Design the rear end of a servo motor: it carries the rear bearing, the encoder and both connectors. Quantity: 1,200 a year. Datum: shaft axis, z rearward from the motor's mounting face, y up.

- Housing: face at z = 376, bore 209, eight M8 threads at (±68, ±106) and (±106, ±68), 4 mm dowel at (0, -110).
- Bearing: 80 across, z = 364 to 382. It must slide with heat, pushed forward by a wave washer 3.6 high (220 N). Radial load 530 N. Its outer ring must not creep.
- Encoder: 50 across, z = 396.5 to 432.5 with plug, on a 0.5 plate held by two M4 screws at (±46, 0).
- Connectors: on top at x = ±35, z = 422, y = 116; 24.8 mm spigots, four M4 screws each on a 34 square.
- Leads pass forward to the winding through two 25 mm grommets for an 8 mm wall; an M5 earth lug needs a seat.
- Cover: face at z = 447, lip 203.9 across, M4 screws at (±106, ±40).

So many seats at different heights call for a casting, and 1,200 a year suits a gravity die and A356. A web 8 mm thick carries the hub and has the two grommet windows. The hub's wall is about 13 mm thick round the bearing. Its bore is 80.03 mm, so the bearing slides; an O-ring in a groove there grips the outer ring against creep. A floor at z = 385.6 backs the wave washer.

The hub's rear face at z = 396 takes the encoder's plate, and the room round it is 98 mm in radius. Behind the screw plate the body's corners are cut back, so a key reaches all eight M8 heads; 7 mm of metal lies under them. The top is milled flat at y = 116 for the connectors, with thick metal for their M4 threads. The earth lug has its own boss, faced to bare metal at z = 404. The die parts at z = 390: from there the body's outside tapers rearward and the screw plate's edge forward, which gives both halves their draft.

CAD program (CadQuery, mm):

```python
"""Rear end piece."""

import cadquery as cq
from math import hypot, radians, sqrt, tan

HOUSING_END = 376
PLATE_END = 390                 # lobed plate of the rear end piece
REAR_END = 447
FLANGE_W = 235
STOCK, DRAFT, LEAD_IN = 1.5, 2, 0.5
HALF_W, SIDE_X, BARREL_R = 115, 113.5, 114.5
LOBE_U, LOBE_V, LOBE_R = 68, 106, 9       # a screw lobe: along its side, out from the axis, radius
CREASE_Y, FLANK_Y = 30, 37
MOUTH_D = 209
SPIGOT_L, SPIGOT_PLAY, SPIGOT_INNER_R = 10, 0.1, 96  # fit H7/f8
GROOVE_W = 3.3
GROOVE_DEPTH = 2
GROOVE_FROM = 3
DOWEL_AT = (0, -110)
DOWEL_HOLE = 8
DOWEL_SLIP_D = 4.3
TIE_SPOTS = [(sx * u, sy * v) for u, v in ((LOBE_U, LOBE_V), (LOBE_V, LOBE_U)) for sx in (1, -1) for sy in (1, -1)]
TIE_HOLE, TIE_SINK_D, TIE_SEAT = 9, 14, 383
REAR_BEARING = (40, 80, 18, 52.6, 68, 12, 9)      # 6208-2RS
REAR_BEARING_Z = 364
REAR_SEAT_D = REAR_BEARING[1] + 0.03
REAR_BEARING_END = REAR_BEARING_Z + REAR_BEARING[2]
WAVE_GAP = 3.6
CREEP_RING_Z = 371                                # an O-ring keeps the sliding ring from creeping round
BODY_FRONT = [(60, 118.5), (60, 103.5), (103, 60.5), (115, 56), (115, -56), (103, -60.5), (60.5, -103), (56, -115)]
BODY_REAR = [(58.5, 117), (58.5, 103), (102.5, 59), (113.5, 49), (113.5, -49), (102.5, -59), (59, -102.5), (49, -113.5)]
BODY_CORNER_R, PAD_Y = 3, 116
REAR_WEB, REAR_HUB_R, REAR_HUB_START, REAR_HUB_END, REAR_HOLE_D = 382, 53, 354, 396, 68
ROOM_R, LIP_D = 98, 204
WINDOW_D = 25
WINDOW_Y = 70
EARTH_AT = (-70, 30)
EARTH_BOSS_D = 16
EARTH_Z = 404
COVER_SPOTS = [(sx * 106, sy * 40) for sx in (1, -1) for sy in (1, -1)]
PLUG_X, PLUG_Z, PLUG_HOLE = 35, 422, 25
BASE_SCREW = 17
SPRING_EAR = 46


def level(z):
    return cq.Workplane("XY", origin=(0, 0, z))


def section(points, rounded=(), radius=0):
    """A half section (r, z) to revolve; the corners listed in rounded get the radius."""
    sketch = cq.Sketch().polygon([*points, points[0]])
    for k in rounded:
        corner = cq.selectors.NearestToPointSelector((*points[k], 0))
        sketch = sketch.vertices(corner).fillet(radius).reset()
    return cq.Workplane("XZ").placeSketch(sketch)


def drilled(d, z0, z1, point=True):
    """The room of a drill that goes from z0 to z1 at its full diameter."""
    tip = z1 + point * (1 if z1 > z0 else -1) * d / 2 * tan(radians(20))
    return section([(0, z0), (d / 2, z0), (d / 2, z1), (0, tip)]).revolve()


def tapped(d, core, z0, thread, depth):
    """A blind tapped hole from z0; thread and depth are negative where it points to -z."""
    return drilled(d, z0, z0 + thread, False).union(drilled(core, z0, z0 + depth))


def spigot(face, way, d=MOUTH_D):
    """Outline of a spigot with its O-ring groove, from the face that it stands on to its tip."""
    r, floor = (d - SPIGOT_PLAY) / 2, d / 2 - GROOVE_DEPTH
    steps = [(r, 0), (r, GROOVE_FROM), (floor, GROOVE_FROM), (floor, GROOVE_FROM + GROOVE_W), (r, GROOVE_FROM + GROOVE_W),
             (r, SPIGOT_L - 1), (r - LEAD_IN, SPIGOT_L)]
    return [(x, face + way * z) for x, z in steps]


def housing_outline():
    """Flat top and bottom, the barrel between two lobes on each side, a relief along each corner."""
    arm = LOBE_U + LOBE_R
    outline = (
        cq.Sketch()
        .rect(2 * LOBE_U, 2 * HALF_W)
        .rect(2 * arm, 2 * LOBE_V)
        .rect(2 * LOBE_V, 2 * arm)
        .rect(2 * SIDE_X, 2 * LOBE_U)
        .clean()
    )
    crease = sqrt(BARREL_R ** 2 - CREASE_Y ** 2)
    relief = [(crease, CREASE_Y), (crease, -CREASE_Y), (SIDE_X, -FLANK_Y), (HALF_W, -FLANK_Y), (HALF_W, FLANK_Y), (SIDE_X, FLANK_Y),
              (crease, CREASE_Y)]
    for side in (1, -1):
        outline = outline.polygon([(side * x, side * y) for x, y in relief], mode="s")
    outline = outline.circle(BARREL_R).clean().push(TIE_SPOTS).circle(LOBE_R).reset().clean()
    face = outline.faces().val()
    corners = [v for v in face.Vertices() if abs(hypot(v.X, v.Y) - BARREL_R) < 0.01 and abs(v.Y) > FLANK_Y]
    return face.fillet2D(4, corners).outerWire()


def body_outline(half, z):
    points = [*half[::-1], *[(-x, y) for x, y in half]]
    outline = cq.Sketch().polygon([*points, points[0]]).vertices().fillet(BODY_CORNER_R).reset()
    return outline.moved(cq.Location((0, 0, z)))


def rear_bore():
    """Outline of the rear hub's bore, from the front; the bearing slides in it."""
    seat, floor = REAR_SEAT_D / 2, REAR_BEARING_END + WAVE_GAP
    groove = [(seat, CREEP_RING_Z), (seat + GROOVE_DEPTH, CREEP_RING_Z), (seat + GROOVE_DEPTH, CREEP_RING_Z + GROOVE_W), (seat, CREEP_RING_Z + GROOVE_W)]
    return [(seat + 1, REAR_HUB_START), (seat, REAR_HUB_START + 1), *groove, (seat, floor), (REAR_HOLE_D / 2, floor), (REAR_HOLE_D / 2, REAR_HUB_END)]


def cover_seat():
    return [(LIP_D / 2 + 0.6, REAR_END), (LIP_D / 2, REAR_END - 1.5), (LIP_D / 2, REAR_END - SPIGOT_L - 1)]


def rear_casting():
    face, tip, end, rim = HOUSING_END - STOCK, HOUSING_END - SPIGOT_L - STOCK, REAR_END + STOCK, MOUTH_D / 2 + STOCK
    seat, hole, floor = REAR_BEARING[1] / 2 - STOCK, REAR_HOLE_D / 2 - STOCK, REAR_BEARING_END + WAVE_GAP - STOCK
    body = cq.Workplane("XY").placeSketch(body_outline(BODY_FRONT, PLATE_END), body_outline(BODY_REAR, end)).loft(ruled=True)

    outline = housing_outline()
    drafted = outline.offset2D(-(PLATE_END - face) * tan(radians(DRAFT)), "intersection")[0]
    plate = cq.Solid.makeLoft([outline.moved(cq.Location((0, 0, PLATE_END))), drafted.moved(cq.Location((0, 0, face)))])

    rim_ring = section([(0, HOUSING_END), (rim + 3, HOUSING_END), (rim + 3, face), (rim + 0.4, face), (rim, tip), (0, tip)], (3,), 2).revolve()
    front_room = section([(0, tip), (SPIGOT_INNER_R, tip), (SPIGOT_INNER_R - 1, REAR_WEB), (0, REAR_WEB)], (2,), 4).revolve()
    rear_room = section([(0, PLATE_END), (ROOM_R, PLATE_END), (ROOM_R + 2, end), (0, end)], (1,), 4).revolve()
    hub = section([(0, REAR_HUB_START - STOCK), (REAR_HUB_R - 1, REAR_HUB_START - STOCK), (REAR_HUB_R, REAR_WEB), (REAR_HUB_R + 6, REAR_WEB),
                   (REAR_HUB_R + 6, PLATE_END), (REAR_HUB_R + 0.5, PLATE_END), (REAR_HUB_R, REAR_HUB_END + STOCK), (0, REAR_HUB_END + STOCK)],
                  (2, 5), 3).revolve()
    bore = section([(0, REAR_HUB_START - STOCK), (seat + 0.4, REAR_HUB_START - STOCK), (seat - 0.7, floor), (hole - 0.3, floor),
                    (hole + 0.3, REAR_HUB_END + STOCK), (0, REAR_HUB_END + STOCK)], (2,), 2).revolve()
    earth_boss = cq.Solid.makeCone(EARTH_BOSS_D / 2 + 1, EARTH_BOSS_D / 2, EARTH_Z + STOCK - PLATE_END, cq.Vector(*EARTH_AT, PLATE_END))
    return (
        body.union(cq.Workplane(obj=plate))
        .union(rim_ring)
        .cut(front_room)
        .cut(rear_room)
        .union(hub)
        .cut(bore)
        .union(cq.Workplane(obj=earth_boss))
    )


def base_spots():
    """The connectors' screws: (x, z) on the pad."""
    return [(side * PLUG_X + dx, PLUG_Z + dz) for side in (1, -1) for dx in (BASE_SCREW, -BASE_SCREW) for dz in (BASE_SCREW, -BASE_SCREW)]


far, inside = FLANGE_W, REAR_HUB_R + 6
machined = section([(far, HOUSING_END), *spigot(HOUSING_END, -1), (inside, HOUSING_END - SPIGOT_L), (inside, REAR_HUB_START), *rear_bore(),
                    (inside, REAR_HUB_END), (inside, cover_seat()[-1][1]), *cover_seat()[::-1], (far, REAR_END)]).revolve()
pad = cq.Workplane("XY", origin=(0, PAD_Y, PLATE_END)).box(FLANGE_W, 10, REAR_END - PLATE_END, centered=(True, False, False))
pad_face = cq.Workplane("XZ", origin=(0, PAD_Y, 0))

rear = (
    rear_casting()
    .intersect(machined)
    .cut(pad)
    .cut(level(HOUSING_END).pushPoints(TIE_SPOTS).circle(TIE_HOLE / 2).extrude(TIE_SEAT - HOUSING_END))
    .cut(level(TIE_SEAT).pushPoints(TIE_SPOTS).circle(TIE_SINK_D / 2).extrude(PLATE_END - TIE_SEAT))
    .cut(drilled(DOWEL_SLIP_D, HOUSING_END, HOUSING_END + DOWEL_HOLE).translate((*DOWEL_AT, 0)))
    .cut(level(REAR_WEB).pushPoints([(PLUG_X, WINDOW_Y), (-PLUG_X, WINDOW_Y)]).circle(WINDOW_D / 2).extrude(PLATE_END - REAR_WEB))
)
for x, y in COVER_SPOTS:
    rear = rear.cut(tapped(4, 3.3, REAR_END, -9, -12).translate((x, y, 0)))
for x in (SPRING_EAR, -SPRING_EAR):
    rear = rear.cut(tapped(4, 3.3, REAR_HUB_END, -9, -12).translate((x, 0, 0)))
rear = (
    rear.cut(level(EARTH_Z).pushPoints([EARTH_AT]).circle(EARTH_BOSS_D / 2 + 1).extrude(STOCK))
    .cut(tapped(5, 4.2, EARTH_Z, -11, -14).translate((*EARTH_AT, 0)))
    .cut(pad_face.pushPoints([(PLUG_X, PLUG_Z), (-PLUG_X, PLUG_Z)]).circle(PLUG_HOLE / 2).extrude(PAD_Y - WINDOW_Y - 10))
)
for x, z in base_spots():
    rear = rear.cut(tapped(4, 3.3, 0, 9, 12).rotate((0, 0, 0), (1, 0, 0), 90).translate((x, PAD_Y, z)))

result = rear
```
